A ball guide keeps the two halves of a press tool in line; this is the post on which its balls roll. Datum: the underside of the lower shoe, z upwards.

- The post sits in a 32 mm hole through the 40 mm shoe. A steel rail closes the hole at z 0.
- It must stay fast at 60 strokes a minute.
- Balls of 4 mm run between the post and a 39.99 mm bush bore, with 0.01 mm of preload on the diameter.
- The 55 mm ball cage works between z 82 and z 152, and should be able to rise somewhat further when the tool is opened.
- A retaining cap, held by an M5 × 16 screw that reaches 13 mm into the post, goes on top. Cap and screw head add 5.75 mm.
- The ram comes down to z 178.5.
- Needed: 40 a year.

Preloaded balls need a hard, true track, while the M5 thread in the end must stay soft. Bearing steel 100Cr6, turned and then induction-hardened round a soft core, gives both. The track is ground and lapped to 32 mm, because 32 + 2 × 4 − 39.99 leaves the 0.01 mm preload.

The foot is 0.05 mm larger over its 40 mm, so it presses into the shoe without a screw or shoulder, and it stands on the rail.

Length is 168 mm. That gives the cage 16 mm of travel above its working range for opening the tool. With cap and screw head the top reaches 173.75 mm, 4.75 mm short of the ram.

Both ends have 1 mm chamfers: the lower one leads into the press fit, the upper one into the cage. The thread is 16 mm deep in a 20 mm core hole, so the screw cannot bottom.

CAD program (FreeCAD, mm):

```python
"""Guide pillar. Origin on the top. Its foot is tight in the lower shoe and stands on the steel rail below it."""

import FreeCAD as App
import Part
from FreeCAD import Vector

LOWER_T = 40
EDGE = 1
MOUTH = 0.5
PILLAR_D, PILLAR_L = 32, 168
PILLAR_FIT = 0.05
CAP_SCREW_D = 5
CAP_CORE, CAP_TAP_DEPTH, CAP_CORE_DEPTH = 4.2, 16, 20

pillar_r = PILLAR_D / 2
foot_r = (PILLAR_D + PILLAR_FIT) / 2
screw_r = CAP_SCREW_D / 2
core_r = CAP_CORE / 2

# Half section: radius along x, height along z
section = [
    (0, -PILLAR_L),
    (foot_r - EDGE, -PILLAR_L),
    (foot_r, -PILLAR_L + EDGE),
    (foot_r, -PILLAR_L + LOWER_T),
    (pillar_r, -PILLAR_L + LOWER_T),
    (pillar_r, -EDGE),
    (pillar_r - EDGE, 0),
    (screw_r + MOUTH, 0),
    (screw_r, -MOUTH),
    (screw_r, -CAP_TAP_DEPTH),
    (core_r, -CAP_TAP_DEPTH),
    (core_r, -CAP_CORE_DEPTH),
    (0, -CAP_CORE_DEPTH),
]
points = [Vector(r, 0, z) for r, z in section]
profile = Part.Face(Part.makePolygon(points + [points[0]]))
pillar = profile.revolve(Vector(0, 0, 0), Vector(0, 0, 1), 360)

result = pillar
Part.show(result)
```
